Design the finger latch of a steel door on an indoor electrical box. It slides sideways in the door and snaps shut by itself.

Datum: x = 0 at the right edge of the door's hole, y = 0 at the door's inner face, positive inward, and z = 0 at the hole's mid-height.
- Door: 1.52 mm sheet, powder coated. The hole runs from x = -37.3 to 0 and is 25 mm high.
- Spring seat: a tab on the door at x = 0 to 1.5, 8 mm wide and reaching y = 9.5.
- Spring: 5 mm outside, 4 mm inside, from x = 1.5 to 10.8, axis at y = 5.5. It pushes the latch right with roughly 4 N, and 7 N when drawn.
- Catch: a fixed wall at x = 14 to 15.2, with a slot from y = 5.2 to 12.2 and z = -17 to 15.
- A panel lies at y = 21.

A tug on the shut door puts 54 N on the slot's edge. It must go in without screws. 20,000 a year.

The latch must slide on painted steel, flex to snap in and need no grease, so it is moulded in acetal.

The nose reaches x = 16.3, which is 2.3 mm past the wall's near face. The hole lets the latch slide 3.3 mm, so it clears by 1 mm. Its ledge sits 0.6 mm behind the slot's edge, which leaves room for paint. A ramp at about 43° to the closing direction pushes the nose aside as the door shuts.

The finger pocket is 30 mm long and 20.5 mm high and stands 2.3 mm proud of the door. Runners inside the sheet and barbs outside hold the latch in the hole. The 54 N acts well to the right of the barbs and tries to tilt the latch, so a heel at the far left bears on the sheet. A thin shelf covers the part of the hole that the pocket leaves open. A 3.4 mm pip centres the spring. The part is symmetrical about its middle, where the mould parts.

The model, in FreeCAD:

```python
"""Latch. x runs from the middle of the box: the right edge of the door's hole, x = 0 in the brief, is x = 62 here.

y and z are as in the brief, but CATCH_Y counts from the panel.
"""

import math

import FreeCAD as App
import Part
from FreeCAD import Vector

RECESS = 21
WALL_X = 76
CATCH_Y = (-15.8, -8.8)
DOOR_T = 1.52  # 16 gauge sheet
LATCH_W = 24.5
LATCH_H = 14
LATCH_WALL = 1.8
LATCH_TRAVEL = 3.3
LATCH_BACK, LATCH_TOP, LATCH_SEAT, LATCH_TIP = 17.8, (21.5, 71.5), 72.8, WALL_X + 2.3
POCKET_X, POCKET_OUT = (28, 62), 3.8  # finger pocket
LATCH_ROOF, LATCH_PLAY, CATCH_PLAY = 3, 0.25, 0.6  # with room for the powder coat
LATCH_SPRING_Y = 5.5
PIP_D = 3.4
LATCH_PIP = 2.5
WALL = 2
DRAFT = 0.6
UP = Vector(0, 0, 1)


def span(size, middle=0):
    return middle - size / 2, middle + size / 2


def rect(u, v, r=0):
    return [(u[0], v[0], r), (u[1], v[0], r), (u[1], v[1], r), (u[0], v[1], r)]


def outline(corners, inset, z):
    """Edges through counterclockwise corners (u, v, radius), moved inwards by inset."""
    points = [Vector(c[0], c[1], z) for c in corners]
    stops = []
    for i, (u, v, *r) in enumerate(corners):
        # Inward normals of the sides before and after the corner
        before = UP.cross(points[i] - points[i - 1]).normalize()
        after = UP.cross(points[(i + 1) % len(points)] - points[i]).normalize()
        miter = (before + after) * (1 / (1 + before.dot(after)))
        if any(r):
            radius = r[0] if before.cross(after).z > 0 else -r[0]  # negative in inside corners
            centre = points[i] + miter * radius
            radius -= inset
            middle = (before + after).normalize()
            stops.append([centre - n * radius for n in (before, middle, after)])
        else:
            stops.append([points[i] + miter * inset])
    edges = []
    for last, stop in zip(stops[-1:] + stops[:-1], stops):
        edges.append(Part.makeLine(last[-1], stop[0]))
        if len(stop) == 3:
            edges.append(Part.Arc(*stop).toShape())
    return edges


def drafted(corners, height, draft):
    """Solid on the XY plane whose flanks lean inwards by the draft angle."""
    bottom = outline(corners, 0, 0)
    top = outline(corners, height * math.tan(math.radians(draft)), height)
    faces = [Part.Face(Part.Wire(bottom)), Part.Face(Part.Wire(top))]
    for low, high in zip(bottom, top):
        a, b = [v.Point for v in low.Vertexes]
        d, c = [v.Point for v in high.Vertexes]
        if isinstance(low.Curve, Part.Circle):
            angle = math.degrees(low.LastParameter - low.FirstParameter)
            faces.append(Part.makeLine(a, d).revolve(low.Curve.Center, low.Curve.Axis, angle))
        else:
            faces.append(Part.Face(Part.makePolygon([a, b, c, d, a])))
    return Part.Solid(Part.Shell(faces))


def pad(points, way):
    return Part.Face(Part.makePolygon(points + points[:1])).extrude(way)


def finger_pocket():
    return rect((POCKET_X[0] + WALL, POCKET_X[1] - WALL), span(LATCH_W - 2 * WALL), 1)


(p0, p1), (t0, t1), w = POCKET_X, LATCH_TOP, LATCH_WALL
catch, roof, sole, outside = RECESS + CATCH_Y[0] + CATCH_PLAY, LATCH_H - LATCH_ROOF, LATCH_PLAY, -DOOR_T - LATCH_PLAY
# Round the pocket, the spring room, the ramped nose, the heel and the shelf that covers the door's hole
section = [(p0, -POCKET_OUT), (p1, -POCKET_OUT), (p1, roof, 0.8), (t1 - 0.8, roof), (LATCH_SEAT, roof - 2),
           (LATCH_SEAT, sole), (LATCH_SEAT + w, sole), (LATCH_SEAT + w, catch), (LATCH_TIP, catch),
           (LATCH_TIP, catch + 0.8), (t1, LATCH_H, 1), (t0, LATCH_H, 1), (LATCH_BACK, sole),
           (LATCH_BACK + w, sole), (t0 + 1.4, roof, 0.8), (p0, roof, 0.8),
           (p0, w, 0.5), (p0 - LATCH_TRAVEL - 1, w), (p0 - LATCH_TRAVEL - 1, sole), (p0, sole)]
half = drafted(section, LATCH_W / 2, DRAFT)
side = LATCH_W / 2
half = half.cut(pad([Vector(LATCH_TIP, 0, side - 2), Vector(LATCH_TIP, 0, side), Vector(LATCH_TIP - 3, 0, side)],
                    Vector(0, LATCH_H, 0)))
runner = [(sole, side), (sole, side + 1.5), (w, side + 1.5), (3, side)]
barb = [(outside, side), (outside, side + 1), (outside - 0.5, side + 1), (0.2 - POCKET_OUT, side)]
# the door's sheet runs between runner and barb
runner = pad([Vector(p0 + 1, y, z) for y, z in runner], Vector(p1 - p0 - 6, 0, 0))
barb = pad([Vector(span(10, (p0 + p1) / 2)[0], y, z) for y, z in barb], Vector(10, 0, 0))
half = half.multiFuse([runner, barb]).removeSplitter()
latch = half.fuse(half.mirror(Vector(0, 0, 0), UP)).removeSplitter()

pocket = drafted(finger_pocket(), roof + POCKET_OUT, 1)
pocket.Placement = App.Placement(Vector(0, -POCKET_OUT, 0), App.Rotation(Vector(1, 0, 0), -90))
latch = latch.cut(pocket)
pip = Part.makeCylinder(PIP_D / 2, LATCH_PIP + 1, Vector(LATCH_SEAT - LATCH_PIP, LATCH_SPRING_Y, 0), Vector(1, 0, 0))
latch = latch.fuse(pip).removeSplitter()

result = latch
Part.show(result)
```
